- Top of the rotor in a drone's outrunner motor: ties magnet ring, shaft and propeller together.
- Datum: the upper face of the top bearing, whose inner ring is 11.5 mm outside. Only that ring turns.
- Magnet ring: bore 66, outside 70 mm, top edge at height 4. It is bonded on. The magnets in its bore reach up to height 0 and run 0.4 mm from the stator.
- Still coils below reach height 3.5, between radii 17.5 and 29 mm; their warm air must get out.
- Shaft: pressed in from above, 8.03 mm between heights 1 and 17. Its 9.95 mm head rests on the bell at height 17 and centres the propeller.
- Propeller: 30 mm hub, four M3 screws on a 20 mm circle, entering 7 mm.
- 64 N thrust, 1.7 N m, 5,500 rpm. Build 80 a year.

With an air gap of 0.4 mm, the magnet ring must run true to the shaft. I therefore turn the ring's spigot and the shaft's bore in one chucking, from 6061. Vents, dish and threads are milled.

The spigot is 65.96 mm across and 2.5 mm deep, with a shoulder that squares the ring. Torque loads its adhesive with 1,700 / (518 x 33) = 0.1 MPa. The bore is 8 mm for the 8.03 mm shaft. Thrust pushes the bell up against the shaft's head, so the press fit needn't hold it alone.

The hub ends in an 11 mm land that touches only the bearing's inner ring. Round it, a dish keeps 5 mm above the coils. Six 10 mm vents let the air out, with 12.5 mm of metal between them.

A flat 30 mm pad carries the propeller. Below it the metal is 8.5 mm thick, so 7 mm of screw never reaches the coils' side.

The part in OpenSCAD (millimetres):

```openscad
// Motor bell. z = 0 is the motor's foot; the datum, the top bearing's upper face, lies at z = 37.

$fn = 192;
eps = 0.01;

BOND_PLAY = 0.04;
MOTOR_D = 70;
STATOR_Z = 22;
STATOR_H = 15;
TOWER_TOP = STATOR_Z + STATOR_H;
SHAFT_D = 8;
RING_TOP = 41;
RING_BORE = 66;
BELL_TOP = 54;
BELL_RIM_Z = 48;
BELL_SKIRT_Z = 38.5;
BELL_DISH_Z = 45.5;
BELL_DISH = [14, 62];
BELL_VENT_D = 10;
BELL_VENT_R = 22.5;
BELL_VENTS = 6;
PROP_BOLT_R = 10;
PROP_BOLT_D = 3;
PROP_HUB_D = 30;
BELL_OUTSIDE = [
    [11, TOWER_TOP],
    [11, BELL_SKIRT_Z],
    [RING_BORE - 0.8, BELL_SKIRT_Z],
    [RING_BORE - BOND_PLAY, BELL_SKIRT_Z + 0.4],
    [RING_BORE - BOND_PLAY, RING_TOP],
    [MOTOR_D, RING_TOP],
    [MOTOR_D, BELL_RIM_Z],
    [54, BELL_TOP - 2],
    [PROP_HUB_D, BELL_TOP - 1],
    [PROP_HUB_D, BELL_TOP]
];
BELL_INSIDE = [
    [SHAFT_D, TOWER_TOP],
    [SHAFT_D, BELL_TOP - 0.4],
    [SHAFT_D + 0.8, BELL_TOP]
];

function plain(d, start, end) = [[d, start], [d, end]];

// Section of a turned piece, to be revolved about z.
module half_section(outside, inside) {
    polygon([
        for (p = outside) [p[0] / 2, p[1]],
        for (i = [len(inside) - 1 : -1 : 0]) [inside[i][0] / 2, inside[i][1]]
    ]);
}

PROP_SCREWS = [[PROP_BOLT_R, 0], [0, PROP_BOLT_R], [-PROP_BOLT_R, 0], [0, -PROP_BOLT_R]];

module through_hole(d) {
    translate([0, 0, TOWER_TOP - eps])
        cylinder(d = d, h = BELL_TOP - TOWER_TOP + 2 * eps);
}

module motor_bell() {
    difference() {
        rotate_extrude()
            half_section(BELL_OUTSIDE, BELL_INSIDE);
        rotate_extrude()
            half_section(plain(BELL_DISH[1], BELL_SKIRT_Z - eps, BELL_DISH_Z),
                         plain(BELL_DISH[0], BELL_SKIRT_Z - eps, BELL_DISH_Z));
        for (i = [0 : BELL_VENTS - 1])
            rotate([0, 0, i * 360 / BELL_VENTS])
                translate([BELL_VENT_R, 0, 0])
                    through_hole(BELL_VENT_D);
        for (p = PROP_SCREWS)
            translate(p)
                through_hole(PROP_BOLT_D);
    }
}

motor_bell();
```
